This part closes the rear of a tracked vehicle's engine room and lets the cooling air out. It stands between two hull sides 1,508 mm apart, on the belly's rear edge, and ends under the deck 744 mm higher. Taking the centre line and that belly edge as zero, two stop buttons sit at ±640, 640 high, and a key switch at 520 to the left, 690 high. Each comes on its own 84 mm square carrier and needs 60 mm of free room behind it. A 100 mm tail pipe, carried by the engine on its rubber mounts, passes 660 to the right, 340 high, and must not touch. The cooler blows through an opening about 140 mm ahead, 1,080 mm wide and 820 mm high, whose lower edge lies 115 below zero. We need at least 0.3 m² of free outlet, closed to branches thicker than 40 mm. It works outdoors in mud, and 20 are needed a year.

Everything here is an opening in a flat wall, so one laser-cut plate of 10 mm S355 does the job, welded in along its edges.

The outlet is 33 slots of 320 × 34 mm in three columns. Each has 10,630 mm² of area, so together they give 0.35 m². The 34 mm height stops the branches. Bars of 16 mm remain between the slots and 40 mm between the columns, which keeps the grille part of the wall instead of a separate piece. The field is 1,040 mm wide, close to the cooler's opening, so the air hardly turns sideways. In height it covers 534 of the opening's 820 mm, from 93 to 627, so the air from the lowest 208 mm has to rise to the slots, and that from the top 78 mm has to sink.

The switch holes are 60 mm and the 84 mm carriers cover them with 12 mm to spare all round for the weld. The pipe moves with the engine, whose rubber mounts give by several millimetres, so in a 104 mm hole, 2 mm clear all round, it would strike the plate. It gets a 140 mm hole, which leaves 20 mm round the pipe, 71 mm to the slots and 24 mm to the hull side. A gap of 20 mm also keeps the branches out. The baffle round the cooler's opening lets the same pipe through a 104 mm hole, so its designer is asked for 140 mm there too.

CAD program (CadQuery, mm):

```python
"""Stern plate. Drawn as y and z of the vehicle: y = 0 on the centre line, positive to the right, and z = 0 on the ground, so the belly edge lies at 760."""

import cadquery as cq

SIDES = (-1, 1)
PLATE = 8
BOX_Z = 1512
STERN_Z = (620, 760)
TUB_W = 754
STOP_AT = (640, 1400)
KEY_AT = (-520, 1450)
EXHAUST_AT, EXHAUST_D = (660, 1100), 100  # the lagged tail pipe falls to the stern

plate = (
    cq.Workplane("XY")
    .polyline([(-TUB_W, STERN_Z[1]), (TUB_W, STERN_Z[1]), (TUB_W, BOX_Z - PLATE), (-TUB_W, BOX_Z - PLATE)])
    .close()
    .extrude(10)
)

vents = cq.Workplane("XY", origin=(0, 1120, 0)).rarray(360, 50, 3, 11).slot2D(320, 34).extrude(10)  # outlet of the cooling air
plate = plate.cut(vents)

holes = (
    cq.Workplane("XY")
    .pushPoints([(side * STOP_AT[0], STOP_AT[1]) for side in SIDES] + [KEY_AT])
    .circle(60 / 2)
    .pushPoints([EXHAUST_AT])
    .circle((EXHAUST_D + 40) / 2)  # the pipe moves with the engine on its rubber mounts
    .extrude(10)
)
plate = plate.cut(holes)

result = plate
```
